When a drone's thruster runs in reverse, the propeller tries to pull its shaft out of the motor with up to 19 N. A collar on the shaft's other end has to stop that by bearing on the last ball bearing. The shaft is 3.99 mm thick and stands 6.5 mm out of the bearing's face. The bearing is open: its turning inner ring is 5.6 mm across, its fixed outer ring starts at 7.4 mm, and the cage lies between them. Fixed bosses around the shaft leave a circle of 17 mm. The collar turns with the shaft at up to 4,000 rpm, flooded with sea water, and must come off with a hand tool when a bearing is changed. 36,000 a year.

Sea water on all sides and a removable grip lead to a turned ring of 316 stainless steel, passivated, with one M2.5 set screw secured by thread compound.

The face toward the bearing matters most. A nose 5.4 mm across stands 0.5 mm proud, so it touches only the 5.6 mm inner ring. The rest of the face would otherwise rub on the cage and the fixed ring.

The bore is 4.02 mm, a sliding fit on the shaft. With 10 mm outside, the wall is 3 mm: just the length of an M2.5 x 3 set screw, which ends flush and can't catch on anything as it spins. The ring is 6 mm wide, so it stays within the 6.5 mm of free shaft and has metal on both sides of the thread. It clears the bosses by 3.5 mm all round.

The part in CadQuery (millimetres):

```python
"""Collar. z = 0 is the end away from the bearing; the nose meets the bearing's face at z = 6."""

import cadquery as cq

SHAFT_D = 4
COLLAR_D = 10
COLLAR_W = 6


def collar_line():
    r = COLLAR_D / 2
    return [(SHAFT_D / 2 + 0.01, 0), (r - 0.3, 0), (r, 0.3), (r, COLLAR_W - 0.5), (3.2, COLLAR_W - 0.5), (2.7, COLLAR_W), (SHAFT_D / 2 + 0.01, COLLAR_W)]


collar = cq.Workplane("XZ").polyline(collar_line()).close().revolve(360, (0, 0, 0), (0, 1, 0))
collar = collar.cut(
    cq.Workplane("YZ", origin=(0, 0, (COLLAR_W - 0.5) / 2)).circle(2.5 / 2).extrude(COLLAR_D)
)

result = collar
```
